Under a lifting deck, this beam carries the surface that a scissor roller, 140 mm in diameter and 60 mm wide, runs along as the deck rises. Measured along the deck from its middle, the roller's axle moves between 904 and 2,761 mm, and can reach 780 mm if a limit switch fails; 80 mm wide cross tubes hold the beam from above at 840, 1,500 and 2,180 mm, and a closing beam's face stands at 2,860 mm. It must also carry a 60 mm running strip and, 1.5 mm outside the roller, a 12 mm guide bar; the roller can press with 25 kN, and 12 beams are needed a year.

I use S355 rectangular tube, 100 x 40 x 5, laid flat and welded under the cross tubes. The width comes from what sits on it: 60 mm of strip, the gap and 12 mm of guide bar make 73.5 mm, and the rest leaves room for welds.

The longest clear span is 640 mm, from the last cross tube to the closing beam. Taken as a simple beam, 25 kN x 640 / 4 gives 4 kN m, and the tube alone sees about 250 MPa. The welded strip and the continuous supports lower that, so 40 mm of height is enough and the deck stays shallow.

It runs from 730 to 2,860 mm, sawn to 2,130 mm. That supports the roller even at 780 mm, with 50 mm to spare, and the outer end butts against the closing beam.

The model, in build123d:

```python
"""Deck track."""

import math
from collections import namedtuple
from functools import cache, wraps
from build123d import *

Stock = namedtuple("Stock", "type w h wall")  # w lies across, h stands up
TRACK = Stock("box", 100, 40, 5)
TRACK_END = 2860
DECK_TRACK_FROM = 730


def piece(make):
    """Builds a piece once, and labels it after its function."""

    @wraps(make)
    @cache
    def made():
        part = make()
        part.label = make.__name__.removeprefix("make_").replace("_", " ").capitalize()
        return part

    return made


def sawn(stock, length, start=0, end=0):
    """A length of stock along x, centred. A bevel moves its end along x by tan(angle) times the height."""
    with BuildPart() as bar:
        with BuildSketch(Plane.YZ):
            if stock.type == "box":
                RectangleRounded(stock.w, stock.h, 1.5 * stock.wall)
                RectangleRounded(stock.w - 2 * stock.wall, stock.h - 2 * stock.wall, 0.5 * stock.wall, mode=Mode.SUBTRACT)
            elif stock.type == "tube":
                Circle(stock.w / 2)
                Circle(stock.w / 2 - stock.wall, mode=Mode.SUBTRACT)
            elif stock.type == "angle":
                Rectangle(stock.w, stock.wall, align=Align.MIN)
                Rectangle(stock.wall, stock.h, align=Align.MIN)
            elif stock.type == "channel":
                Rectangle(stock.w, stock.h, align=(Align.CENTER, Align.MIN))
                with Locations((0, stock.wall)):
                    Rectangle(stock.w - 2 * stock.wall, stock.h, align=(Align.CENTER, Align.MIN), mode=Mode.SUBTRACT)
            else:
                Rectangle(stock.w, stock.h)
        extrude(amount=length / 2 + (stock.h if start or end else 0), both=True)
        if start or end:
            for way, bevel in ((-1, start), (1, end)):
                split(bisect_by=Plane(origin=(way * length / 2, 0, 0), z_dir=(way, 0, -way * math.tan(math.radians(bevel)))), keep=Keep.BOTTOM)
    return bar.part


@piece
def make_deck_track():
    return sawn(TRACK, TRACK_END - DECK_TRACK_FROM)


result = make_deck_track()
```
